Job: clamp a copper wire of 4 to 16 mm² (the largest 5.1 mm across) against the underside of a copper strip in a 63 A terminal.

Datum: underside of the strip, Z towards the screw's head.

- Strip: 6 wide, 3 thick. It passes through the part, with the wire beneath it.
- Screw: M5 x 0.8, on the strip's centreline. Its tip stands on the strip at Z 3, and its thread runs from Z 5.3 to 13. Turning it draws the part upward.
- Moulded pocket: 9.8 wide, 10.5 long, floor at Z -11. It must stop the part from turning. A cover ends the room at Z 13.2.
- Load: 2 N m on the screw, about 2 kN of pull.

The clamp is tightened again in service, in cabinet air. Yearly number: 300,000.

A closed loop pulls evenly on both sides of the wire. At 300,000 a year I wrap it from 1.5 mm DC01 strip on a multi-slide. It is then tapped, case-hardened for the thread and zinc plated.

It is 9.4 mm wide outside, so the pocket keeps it from turning, and 6.4 mm inside, clear of the strip. Fully down it opens 6.8 mm for the 5.1 mm wire. Fully up its floor comes within 0.5 mm of the strip, so a 4 mm² wire is gripped.

One strip thickness would hold under two turns of thread. I lap both ends over the top and tap through both flaps, which gives 3 mm of steel. The screw also ties the flaps together, so the loop can't unwrap. The two sides, each 8 x 1.5 mm, carry 2,000 / 24 = 83 MPa in plain tension; bending at the corners comes on top.

The floor decides. A thin wire along its middle bends it over the 7.9 mm between the sides' centres. Even with the corners taking their half, that is 2,000 x 7.9 / 8 = 1,975 N mm, and soft DC01 at 280 MPa gives way at 280 x 8 x 1.5² / 4 = 1,260 N mm. So the case-hardening must carry the floor as well as the thread. The sides are slender and a hard case can't yield to bring the corners in, so I count on no help from them: 2,000 x 7.9 / 4 = 3,950 N mm. With a case 0.3 mm deep on both faces at 550 HV, good for about 1,400 MPa, the floor holds 1,400 x 8 x 0.3 x 1.2 = 4,030 N mm. Steel that hard must be baked after electroplating, or hydrogen can crack it.

The model, in OpenSCAD:

```openscad
// Cage. A strip wrapped into a loop; the M5 thread runs through both flaps. z = 0 is the floor under the wire.

$fn = 96;

CAGE_W = 9.4;
CAGE_L = 8;
CAGE_T = 1.5;
CAGE_H = 10;
CAGE_BEND = 0.75;
CAGE_R = 1.2;
CAGE_FLAPS = [3, 4.5];  // how far the lower and the upper flap pass the screw
FLAP_GAP = 0.3;         // the gap between them
THREAD = 5;

t = CAGE_T;
mid = (CAGE_W - t) / 2;
lower = CAGE_H + t / 2;
upper = CAGE_H + 1.5 * t + FLAP_GAP;

floor_r = CAGE_R + t / 2;    // bends at the floor, on the strip's centre line
flap_r = CAGE_BEND + t / 2;  // bends at the flaps, on the strip's centre line

function arc(c, r, from) =
    let (n = $fn / 4)
    [for (i = [0:n]) c + r * [cos(from + 90 * i / n), sin(from + 90 * i / n)]];

function reverse(p) = [for (i = [len(p) - 1:-1:0]) p[i]];

// One face of the strip, d outside its centre line, from the lower flap round to the upper one
function skin(d) = concat(
    [[CAGE_FLAPS[0], lower + d]],
    arc([-mid + flap_r, lower - flap_r], flap_r + d, 90),
    arc([-mid + floor_r, -t / 2 + floor_r], floor_r + d, 180),
    arc([mid - floor_r, -t / 2 + floor_r], floor_r + d, 270),
    arc([mid - flap_r, upper - flap_r], flap_r + d, 0),
    [[-CAGE_FLAPS[1], upper + d]]
);

module strip() {
    polygon(concat(skin(t / 2), reverse(skin(-t / 2))));
}

module cage() {
    difference() {
        rotate([90, 0, 0])
            linear_extrude(CAGE_L, center = true)
                strip();
        translate([0, 0, upper - 3 * t])
            cylinder(d = THREAD, h = 4 * t);
    }
}

cage();
```
